- A fixed rack along which a motor pulls a robot's mop carriage sideways.
- Datum: the top of its seat, under the pinion's axis when the carriage is home. Plus is toward the robot's left.
- Pinion: steel, module 0.8, 16 teeth, 20°, 5 mm wide, no profile shift. Its axis is 9.6 mm above the seat and travels from 0 to −55 mm.
- Seat: two posts, 4.4 mm across with 1.9 mm holes, at −70 and +14 mm, joined by a rib 2 mm wide. They take thread-forming screws of 2.2 × 6.5 mm with 4.2 mm heads.
- Force along the rack: 20 N in use, 40 N at a jam.
- Room: −78 to +20 mm lengthwise; the carriage passes 4.2 mm from the centreline on one side, and its motor 4.0 mm, from 3.6 mm above the seat upward.
- Damp air, some dust; greased once.
- 200,000 a year.

The pinion's pitch radius is 0.8 × 16 / 2 = 6.4 mm, so the pitch line must lie 9.6 − 6.4 = 3.2 mm above the seat. Below the tooth roots that leaves a back 2.2 mm thick.

There are 28 teeth, about 70 mm of them. They cover the 55 mm of travel with some 7 mm to spare at each end. The ends are plain and drilled 2.5 mm for screws into the posts. The screw heads lie beyond the pinion's reach at both ends.

At 40 N on the tip of one tooth, 1.8 mm above a root 1.9 mm thick and 5 mm wide, bending is 72 / 2.95 = 24 MPa. Acetal takes that, and it runs quietly on steel. Nylon 6 does both too, but it swells in damp air by 0.7% or more: 0.6 mm over the 84 mm between the screws, where the 2.5 mm holes give 0.3 mm. A nylon rack would bow up into the pinion, whose tips clear the roots by only 0.2 mm. So the rack is acetal, which grows by 0.2% at most, or 0.17 mm.

The rack is 6 mm wide, a little more than the pinion, and leaves 1.0 mm to the carriage's motor.

It is moulded, and the mould is pulled off upward: the 20° tooth flanks are their own draft. The long sides and the ends, up to 4 mm high, would drag along the mould if they stood square; they have 0.5°, narrowing upward, which takes less than 0.04 mm off each.

CAD program (build123d, mm):

```python
"""Slide rack, moulded in acetal."""

from functools import cache
from math import pi, radians, tan
from build123d import *

DRAFT = 1
PIN_DRAFT = 0.5
CLEAR_S = 2.5
BACKLASH = 0.1
RACK_MODULE, RACK_PINION, RACK_FACE = 0.8, 16, 6
SLIDE_PINION = (46, 114.7, 81.1)
SLIDE_RACK_Z = 71.5
SLIDE_RACK_SCREWS = (-24, 60)


def discs(d, *centres):
    with BuildSketch() as s:
        with Locations(*(centres or [(0, 0)])):
            Circle(d / 2)
    return s.sketch


def poly(points, r=0):
    area = sum(a[0] * b[1] - a[1] * b[0] for a, b in zip(points, points[1:] + points[:1]))
    with BuildSketch() as s:
        Polygon(*(points if area > 0 else points[::-1]), align=None)
        if r:
            fillet(s.vertices(), r)
    return s.sketch


def rack_teeth(first, last):
    """The teeth of a rack on its pitch line v = 0; a gap lies at u = 0."""
    pitch, lean = pi * RACK_MODULE, tan(radians(20))
    half = lambda v: pitch / 4 - BACKLASH / 2 - v * lean
    root, tip = -1.25 * RACK_MODULE, RACK_MODULE
    return [((k + 0.5) * pitch + way * half(v), v) for k in range(first, last) for way, v in ((-1, root), (-1, tip), (1, tip), (1, root))]


def block(outline, a, b, lean=DRAFT, axis="z"):
    """An outline extruded from a to b along an axis: true to size at a, and drafted by lean toward b. Along x it is drawn in (y, z), along y in (x, z)."""
    plane = {"z": Plane.XY.offset(a), "x": Plane.YZ.offset(a), "y": Plane.XZ.offset(-a)}[axis]
    way = Vector(*[(axis == k) * (1 if b > a else -1) for k in "xyz"])
    solids = []
    for face in outline.faces():
        with BuildPart() as p:
            extrude(plane * face, abs(b - a), dir=way)
            if lean:
                draft([f for f in p.faces() if abs(f.normal_at().dot(way)) < 0.5], Plane(plane.origin, z_dir=way), lean)
        solids += p.part.solids()
    return Part(solids) if len(solids) > 1 else solids[0]


def pad(outline, a, b, lean=DRAFT, axis="z"):
    add(block(outline, a, b, lean, axis))


def pocket(outline, a, b, lean=DRAFT, axis="z"):
    add(block(outline, a, b, lean, axis), mode=Mode.SUBTRACT)


def holes(d, centres, a, b, axis="z"):
    """Cored holes, drafted from their mouth at a unless they are shallow."""
    pocket(discs(d, *centres), a, b, 0 if abs(b - a) <= 3 else PIN_DRAFT, axis)


RACK_R = RACK_MODULE * RACK_PINION / 2


@cache
def make_slide_rack():
    """Drawn about the pitch point at home."""
    base, root = SLIDE_RACK_Z + RACK_R - SLIDE_PINION[2], -1.25 * RACK_MODULE
    x0, x1 = [x - SLIDE_PINION[0] for x in SLIDE_RACK_SCREWS]
    y = RACK_FACE / 2
    with BuildPart() as p:
        # The long sides and the ends narrow upward, so that the mould lifts off; the toothed profile is then cut from this bar
        pad(poly([(x0 - 3.5, -y), (x1 + 3.5, -y), (x1 + 3.5, y), (x0 - 3.5, y)]), base, RACK_MODULE + 1, PIN_DRAFT)
        add(block(poly([(x0 - 5, base), (x1 + 5, base), (x1 + 5, root), *rack_teeth(-25, 3)[::-1], (x0 - 5, root)]), -RACK_FACE, RACK_FACE, 0, "y"), mode=Mode.INTERSECT)
        holes(CLEAR_S, [(x0, 0), (x1, 0)], base, root)
    return p.part


result = make_slide_rack()
```
